Behind a robot's base we need a housing for the encoder board, the battery and the backs of the connectors. Heights are from the table, widths from the middle.

It closes onto the base's neck: a flat face 126 mm wide at the foot, leaning in by 1.1° a side, from 8 to 155 mm high. The neck has four M4 threads at ±53 mm, at heights 14 and 149. Between them the face is open for the leads, 110 mm wide and from 20 to 143 mm high. Board and battery stand out 19 mm from that face, on a carrier plate 112 mm wide that reaches from 61 to 137 mm; the battery is at 120 mm.

At the other end comes a steel connector plate, 112 mm square, centred at 81.5 mm, which needs M3 threads on a 102 mm square. Nuts and sockets behind it reach 10 mm in and ±46 mm sideways. Each lead has about 100 mm of slack, so that the plate comes off and folds down. The battery is changed through the opening.

Someone will lean on the plugs: allow 200 N. IP30, 3,000 a year.

This is an open-ended box with thick ends, so I cast it in A356 in a gravity die and face it at both ends. The walls are 3.5 mm, which leaves the carrier plate 1 mm a side. The sides lean with the neck, and the box tapers toward the rear for draft.

It is 84 mm deep. Take off 19 mm for battery and board and 10 mm for the sockets, and 55 mm is left for the loops of slack. The joint flange follows the neck from 8 to 155 mm; the body behind it runs from 20 to 143 mm, apart from a hump between the upper screws, so the four M4 heads are reached from behind, outside the box. The hump's wall thins to 2.9 mm at the rear edge of its hollow.

The rear wall is 5.25 mm thick to give the plate's M3 screws enough thread. Its window is 94 × 96 mm, wide enough for the nuts at ±46 mm, and it reaches up to 129 mm, so the battery is in line with it.

The power socket's mouth is 115 mm out from the neck, and its plug stands some 60 mm further. 200 N at the plug's end, about 175 mm out, makes 35 N m. The upper two screws share it at 141 mm above the lower edge: 124 N each, which is little for an M4.

The model, in FreeCAD:

```python
"""Rear box. z = 0 is the joint face on the neck, and z runs to the rear; y is the height from the table, x the width from the middle."""

import math

import FreeCAD as App
import Part
from FreeCAD import Vector

STOCK = 1.5
DRAFT, LONG_DRAFT = math.tan(math.radians(1.5)), math.tan(math.radians(1.1))
CLEAR = {3: 3.4, 4: 4.5, 5: 5.5}


def corners(w, h, x=0, y=0):
    return [(x + i * w / 2, y + j * h / 2) for i, j in ((1, -1), (1, 1), (-1, 1), (-1, -1))]


def rounded(w, h, r, x=0, y=0):
    """An outline is a ring of circles (x, y, r), anticlockwise, joined by their tangents; r is negative in a hollow."""
    return [(*c, r) for c in corners(w - 2 * r, h - 2 * r, x, y)]


BASE_PARTING = 8
NECK_HALF = 63
NECK_TOP = 155
BOX_LENGTH, BOX_FLANGE, BOX_BOTTOM, BOX_TOP, BOX_WALL = 84, 12, 20, 143, 3.5
BOX_MIDDLE = (BOX_BOTTOM + BOX_TOP) / 2
BOX_SCREWS = corners(106, 135, 0, BOX_MIDDLE)
PANEL_SCREWS = corners(102, 102, 0, BOX_MIDDLE)


def tangents(circles, inset=0):
    """For each circle of an outline: where its arc starts, its middle and where it ends."""
    normals = [math.atan2(b[1] - a[1], b[0] - a[0]) - math.acos((a[2] - b[2]) / math.hypot(b[0] - a[0], b[1] - a[1])) for a, b in zip(circles, circles[1:] + circles[:1])]
    arcs = []
    for k, (x, y, r) in enumerate(circles):
        turn = (normals[k] - normals[k - 1]) % math.tau - (math.tau if r < 0 else 0)
        arcs.append([(x + (r - inset) * math.cos(a), y + (r - inset) * math.sin(a)) for a in (normals[k - 1] + turn * f for f in (0, 0.5, 1))])
    return arcs


def outline(circles, z, inset=0):
    arcs = [[Vector(x, y, z) for x, y in arc] for arc in tangents(circles, inset)]
    edges = []
    for arc, following in zip(arcs, arcs[1:] + arcs[:1]):
        edges.append(Part.Arc(*arc).toShape())
        edges.append(Part.LineSegment(arc[2], following[0]).toShape())
    return Part.Wire(edges)


def taper(circles, start, end, inset=0, edge=0, draft=DRAFT):
    """An outline that narrows by the draft from start to end."""
    body = Part.makeLoft([outline(circles, start, inset), outline(circles, end, inset + abs(end - start) * draft)], True, True)
    if edge:
        body = body.makeFillet(edge, [e for e in body.Edges if all(abs(v.Z - end) < 1e-4 for v in e.Vertexes)])
    return body


def rods(spots, d, start, end):
    """Round holes at spots, from start to end."""
    return [Part.makeCylinder(d / 2, end - start, Vector(x, y, start)) for x, y in spots]


def box_section(bottom, top, r):
    """The rear box's outline, whose sides lean with the neck of the base."""
    low, high = (NECK_HALF - (z - BASE_PARTING) * LONG_DRAFT - r for z in (bottom + r, top - r))
    return [(low, bottom + r, r), (high, top - r, r), (-high, top - r, r), (-low, bottom + r, r)]


def rear_box_room(wall=BOX_WALL):
    return taper(box_section(BOX_BOTTOM, BOX_TOP, 8), -STOCK - 1, BOX_LENGTH - 1.5 * wall, inset=wall, edge=1.5, draft=LONG_DRAFT)


def rear_box_casting():
    casting = taper(box_section(BASE_PARTING, NECK_TOP, 4), -STOCK, BOX_FLANGE, draft=LONG_DRAFT)
    casting = casting.fuse(taper(box_section(BOX_BOTTOM, BOX_TOP, 8), -STOCK, BOX_LENGTH + STOCK, edge=3, draft=LONG_DRAFT))
    roof = Part.makeLoft([outline(rounded(w, h, 1.5, 0, BOX_TOP - 4 + h / 2), z) for z, w, h in ((BOX_FLANGE - 1, 88, 15), (38, 84, 11), (50, 72, 3.2))], True, True)
    casting = casting.fuse(roof).removeSplitter()
    casting = casting.cut(rear_box_room())
    casting = casting.cut(taper(rounded(80, 22, 6, 0, BOX_TOP - 4), -STOCK - 1, 39, draft=0.1))
    return casting.cut(taper(rounded(94, 96, 5, 0, BOX_MIDDLE), BOX_LENGTH + 3, BOX_LENGTH - 8))


box = rear_box_casting()

# joint face
box = box.cut(Part.makeBox(900, 900, 30, Vector(-450, -450, -30)))
# flange screws
box = box.cut(rods(BOX_SCREWS, CLEAR[4], -1, BOX_FLANGE + 1))
# panel face
box = box.cut(Part.makeBox(900, 900, 30, Vector(-450, -450, BOX_LENGTH)))
# panel screws
box = box.cut(rods(PANEL_SCREWS, 3, BOX_LENGTH - 1.5 * BOX_WALL - 1, BOX_LENGTH + 1))

result = box
Part.show(result)
```
